A spring balancer helps to hold up a robot's arm. This piece closes the end of its can where the rod comes out. It guides the rod and is the fixed seat for both springs.

Datum is the end face of the can, a tube of 219 mm outside diameter and 5 mm wall, to which the piece is welded. The outer spring (195 mm outside, 20 mm wire) seats 17 mm inside the can. The inner one (143 mm outside, 14 mm wire) seats 31 mm inside. Each must stay centred without rubbing. At full travel they push with 11.7 and 5.7 kN.

The 75 mm rod slides 260 mm in a bought bush, 85 mm outside and 30 mm long, behind a wiper of 85 x 7 mm. The air is dusty. 600 a year.

Everything here shares one axis: can, rod and two springs. I turn the piece from a sawn slice of S355 and cut spigot, spring steps and bore in one chucking, so they run true to each other.

An 8 mm lip, as wide as the can, stops against its end and takes the weld. Behind it a 208.9 mm spigot enters the 209 mm bore and centres the cap. Its face, 17 mm in, carries the outer spring. A 153 mm step fills that spring's 155 mm inside with 1 mm to spare all round, and its end is the inner spring's seat. A 112 mm step then centres the inner spring, whose inside is 115 mm.

These steps make the cap 53 mm long. The 85 mm bore goes right through, with room for the bush at the inner end and the wiper at the outer.

CAD program (CadQuery, mm):

```python
"""Rod cap. z = 0 is its outer face, z runs into the can, and the can's end face lies at z = 8."""

import cadquery as cq

CAN_D = 219
CAN_WALL = 5
ROD_CAP_T = 25
CAP_LIP = 8
CAP_BUSH_D = 85
SPRING_STEP, SPRING_PILOT, SPRING_GUIDE_D = 14, 153, 112  # each step's height, the outer spring's step, and a sleeve that guides the inner spring on the rod: the last step is as wide as that sleeve
EDGE = 1.5  # sharp edges are broken

result = cq.Workplane("XY").circle(CAN_D / 2).extrude(CAP_LIP).edges("%CIRCLE").chamfer(EDGE)

for d, height in [
    (CAN_D - 2 * CAN_WALL - 0.1, ROD_CAP_T - CAP_LIP),
    (SPRING_PILOT, SPRING_STEP),
    (SPRING_GUIDE_D, SPRING_STEP),
]:
    result = (
        result.faces(">Z").workplane()
        .circle(d / 2).extrude(height)
        .faces(">Z").edges().chamfer(EDGE)
    )

result = (
    result.faces(">Z").workplane()
    .hole(CAP_BUSH_D)
    .edges("%CIRCLE").edges(cq.selectors.RadiusNthSelector(0)).chamfer(EDGE)
)
```
